- Half of a hollow hand grip on a diving camera: the half that faces away from the camera, under the diver's left palm.
- Datum: the flat joint with the other half, the grip's sole, and the centre line of the keel that carries it.
- The other half holds the keel. Its 2.9 mm self-tapping screws arrive square to the joint at heights 135 and 112 (16 mm ahead of the line), 70 (4 mm behind) and 31 (1 mm behind).
- Its two ribs, 2.4 mm thick, reach 8.5 mm into this half, 8.5 mm ahead of and behind the line, from height 4 to 58.
- The heads of its two M5 keel screws, 8.5 mm across, reach 6 mm into this half at height 14.5, 15 mm ahead of and behind the line.
- On top, at height 161, an accessory shoe 46 mm long is held by two M5 screws in the joint plane, 37.5 and 5.5 mm ahead. A 42 × 12 × 5 mm nut plate lies inside.
- Loads: 150 N from the hand, 20 N on the shoe.
- Sea water must run in and out. Sun, gloves.
- 1,500 a year.

This half gives the hand its shape and stiffens the other, which carries the keel. It is injection moulded in ASA, because it lies in the sun and needs a free form.

The wall is about 3 mm, so the hollow leaves room for the two ribs and the heads of the keel screws. Four bosses, about 6 mm across, rise to the joint where the screws arrive. Their pilot holes taper from 2.5 to 2.2 mm, so the 2.9 mm screws cut their own thread. All open toward the joint and are drafted, so the part leaves the mould in one straight pull.

The front of the handle has a 3 mm ridge between the fingers at height 78, and swells again above the hand. The head widens to 82 mm long, which carries the shoe's full 46 mm. Its roof is 3 mm thick, clamped between shoe and nut plate, with half of each 5.5 mm screw hole in this part.

Half-holes of 5 mm at sole and head let water in and air out.

CAD program (FreeCAD, mm):

```python
"""Left grip outer. The joint is x = 0, the sole z = 22 and the keel's centre line y = -4; the front is toward -y."""

from math import radians, tan
import FreeCAD as App
import Part
from FreeCAD import Vector

KEEL_Y = -4
GRIP_WALL = 3  # each grip is two hollow halves
NECK_ROWS = [(22, -26, 13.5, 10.5), (24.5, -31, 18.5, 13.5), (30, -34, 22.5, 15), (37, -32.5, 24, 15.2), (44, -28, 22.5, 15), (51, -23.5, 17, 14.8),
             (58, -20.5, 13, 15), (66, -19, 13.5, 15.2), (75, -18.5, 15, 15.5), (84, -18.5, 17, 15.5), (92, -19, 19, 16), (100, -21.5, 21, 17),
             (108, -18.5, 22, 16), (116, -18.5, 22.5, 16), (124, -23.5, 22.5, 17.5), (132, -29, 22.5, 18.5), (140, -28, 22.5, 18),
             (148, -27.5, 22.5, 18), (156, -28, 21, 18), (164, -29, 17.5, 18), (172, -30, 10, 17)]
CAP_ROWS = [(165.5, -55, 23, 25), (168.5, -58, 24.5, 26.5), (176, -56.5, 15.5, 25), (183, -53, 4, 21.5)]
DRAIN_D, VENT_Y = 5, -42  # the grips flood and drain freely
GRIP_SCREWS, LEFT_SCREWS = [(-20, 157), (-20, 134)], [(0, 92), (-3, 53)]
SHOE_Y = -25.5
SHOE_PITCH = 16
CAP_TOP = CAP_ROWS[-1][0]
OUTWARD, DOWN = Vector(1, 0, 0), Vector(0, 0, -1)


def grip_section(row, inset=0, lean=0, pitch=0):
    """Half an outline on the +x side. A room's outline starts 1 behind the middle plane."""
    z, front, rear, w = row
    front, rear, w, past = front + inset, rear - inset, w - inset + bool(inset), -bool(inset)
    shape = [(0, 0), (0.72, 0.015), (1.08, 0.2), (1.1, 0.85), (1.2, 0.985), (0, 1)]
    points = [(past + a * w, front + b * (rear - front)) for a, b in shape]
    points = [Vector(x, y, z - x * tan(radians(lean)) - y * tan(radians(pitch))) for x, y in points]
    curve = Part.BezierCurve()
    curve.setPoles(points)
    return Part.Wire([curve.toShape(), Part.LineSegment(points[-1], points[0]).toShape()])


def grip_loft(sections):
    """A solid through the sections, with a true plane as its flat side."""
    loft = Part.makeLoft(sections, True, False, False, 8)
    side = min(loft.Faces, key=lambda face: face.BoundBox.XLength)
    plane = Part.Plane(side.Vertexes[0].Point, Vector(-1, 0, 0))
    faces = [face for face in loft.Faces if not face.isSame(side)]
    return Part.Solid(Part.Shell(faces + [Part.Face(plane, side.OuterWire)]))


def grip_body(inset=0):
    """Half a grip, solid; with an inset, the room inside it."""
    sole, heel, *rows = NECK_ROWS
    low, widest, upper, top = CAP_ROWS
    neck = [grip_section((sole[0] + inset, *sole[1:]), inset / 3, -1.5), grip_section((heel[0] + inset * 0.7, *heel[1:]), inset * 0.8, -1)]
    cap = [grip_section((low[0] + inset, *low[1:]), inset, -2, 4), grip_section((widest[0] + inset * 0.7, *widest[1:]), inset * 1.3, -1, 3.5),
           grip_section(upper, inset * 1.3, 0, 1.5), grip_section((top[0] - inset, *top[1:]), inset * 0.7, 0.6)]
    neck += [grip_section(row, inset) for row in rows]
    return grip_loft(neck).fuse(grip_loft(cap)).removeSplitter()


screws = GRIP_SCREWS + LEFT_SCREWS

# screw bosses, widening outward, with tapered pilot holes from the middle plane
bosses = [Part.makeCone(6.2 / 2, 6.2 / 2 + 30 * tan(radians(1)), 30, Vector(-1.5, y, z), OUTWARD) for y, z in screws]
pilots = [Part.makeCone(1.23, 1.11, 11, Vector(-1, y, z), OUTWARD) for y, z in screws]

shoe_holes = [
    Part.makeCylinder(5.5 / 2, GRIP_WALL + 2, Vector(0, y, CAP_TOP + 1), DOWN)
    for y in (SHOE_Y - SHOE_PITCH, SHOE_Y + SHOE_PITCH)
]
vent = Part.makeCylinder(DRAIN_D / 2, GRIP_WALL + 6, Vector(0, VENT_Y, CAP_ROWS[0][0] + GRIP_WALL + 5), DOWN)
drain = Part.makeCylinder(DRAIN_D / 2, GRIP_WALL + 2, Vector(0, KEEL_Y, NECK_ROWS[0][0] + GRIP_WALL + 1), DOWN)

room = grip_body(GRIP_WALL).cut(bosses)
result = grip_body().cut(room).cut(pilots + shoe_holes + [vent, drain]).removeSplitter()
Part.show(result)
```
